Something has to keep the outer bead of a small rubber tyre on its hub, and still let a teacher change the tyre.

The hub is an aluminium barrel, 18 mm in diameter, with a flat end face; call that zero, outward positive. A pilot of 5.95 mm diameter stands out from it to +2 mm. Around the pilot are three M2 threads, 5 mm deep, equally spaced on a 6.3 mm radius.

The tyre's bead sits round the barrel with its outer face at zero. Its sidewall bulges outward from there to +3 mm, and nothing should stick out past it. Side loads come from the robot being pushed across the floor by hand. It is handled daily in classrooms. Make 600 a year.

A plain ring is enough. It is 24 mm outside and overlaps the 18 mm barrel by 1.8 mm at the seat and 3 mm beyond the bevel, which traps the bead.

It is 2 mm thick, level with the end of the pilot and 1 mm inside the tyre's bulge. The thickness also suits the screws: a 90° countersink of 4.6 mm over a 2.2 mm hole is 1.2 mm deep, which leaves 0.8 mm of metal under the head. M2 × 6 screws lie flush and have 4 mm of thread in the hub.

The bore is 6 mm, so the pilot centres the ring and the screws only have to clamp. A 0.3 mm chamfer on the seat side clears the corner at the pilot's foot. The rim is bevelled by 1.2 mm towards the tyre, so the sidewall bends over a slope and not a sharp edge.

The ring is turned and drilled from 6061 aluminium, then tumbled and anodised for daily handling.

The model, in build123d:

```python
"""Hub cap. Here z = 0 is the wheel's middle plane; the barrel's end face, zero in the brief, is at z = 7, and outward is +z."""

import math
from build123d import *

HUB_D = 24
HUB_W = 18
BARREL_W = 14
FLANGE_BEVEL = 1.2
PILOT_D = 6
HUB_CHAMFER = 0.3
CAP_SCREWS = 3
CAP_SCREW_R = 6.3
COUNTERSINK_D = 4.6
BOARD_HOLE = 2.2


def flange_rim(way):
    """The rim of a hub flange as (radius, z), from the bead's seat round to the outer face."""
    return [
        (HUB_D / 2 - FLANGE_BEVEL, way * BARREL_W / 2),
        (HUB_D / 2, way * (BARREL_W / 2 + FLANGE_BEVEL)),
        (HUB_D / 2, way * (HUB_W / 2 - HUB_CHAMFER)),
        (HUB_D / 2 - HUB_CHAMFER, way * HUB_W / 2),
    ]


CAP_SCREW_PLACES = [(CAP_SCREW_R * math.cos(a), CAP_SCREW_R * math.sin(a)) for a in (2 * math.pi * k / CAP_SCREWS for k in range(CAP_SCREWS))]

bore = PILOT_D / 2
with BuildPart() as cap:
    with BuildSketch(Plane.XZ):
        Polygon(*flange_rim(1), (bore, HUB_W / 2), (bore, BARREL_W / 2 + HUB_CHAMFER), (bore + HUB_CHAMFER, BARREL_W / 2), align=None)
    revolve(axis=Axis.Z)
    with Locations(*[(x, y, HUB_W / 2) for x, y in CAP_SCREW_PLACES]):
        CounterSinkHole(BOARD_HOLE / 2, COUNTERSINK_D / 2, counter_sink_angle=90)

result = cap.part
```
